- Trims a gimbal's camera pod so that its small motors don't have to hold it up.
- Needed: about 315 g mm behind the pitch axis and 455 g mm to the left of the roll axis.
- It mounts on the inside of the rear cover, 37.4 mm behind the pitch axis. The mounting point is 48.4 mm left of the roll axis.
- Two M1.6 countersunk screws, 10 mm apart vertically, come through the cover and enter the weight by 2.4 mm. They lie 5 mm below and 5 mm above the mounting point.
- Room there: 6.9 mm wide between side wall and circuit board, 13 mm up and 20 mm down from the mounting point, and 12 mm forward.
- 5 g landings; some damp.
- 1,000 a year.

Both moments ask for nearly the same small mass: 455 / 48.4 = 9.4 g, and 315 / 33.7 = 9.3 g with the weight's centre 33.7 mm behind the pitch axis. The far corner of the pod gives long levers, so little mass does the job.

Aluminium would need a block 23 mm long on the same face, and only 12 mm is free. Brass needs 7.5 mm, doesn't rust, and cuts and taps easily. The piece is a slice of standard 25 x 6 mm flat bar, sawn to length and tapped in a jig, so the bar's own faces serve as they are. The 6 mm side leaves a gap to both wall and board.

The two M1.6 holes are 4 mm deep, which leaves 1.6 mm below the screw ends. More or less trim in the same direction needs only a different sawn length.

CAD program (CadQuery, mm):

```python
"""Balance weight. Brings the centre of mass to about 1.5 mm from the pitch and roll axes.

Its origin is the mounting point; y points up and z forward. WEIGHT_X (to the right) and WEIGHT_Z (upward) are its place from the middle of the pod, which lies 2.9 mm left of the roll axis.
"""

import cadquery as cq

M16 = 1.6
WEIGHT_W = 6
WEIGHT_H = 25
WEIGHT_L = 7.5
WEIGHT_HOLES = 10

PORT_DEPTH = 4

result = (
    cq.Workplane("XY")
    .rect(WEIGHT_W, WEIGHT_H)
    .extrude(WEIGHT_L)
    .cut(
        cq.Workplane("XY")
        .pushPoints([(0, side * WEIGHT_HOLES / 2) for side in (-1, 1)])
        .circle(M16 / 2)
        .extrude(PORT_DEPTH)
    )
)
```
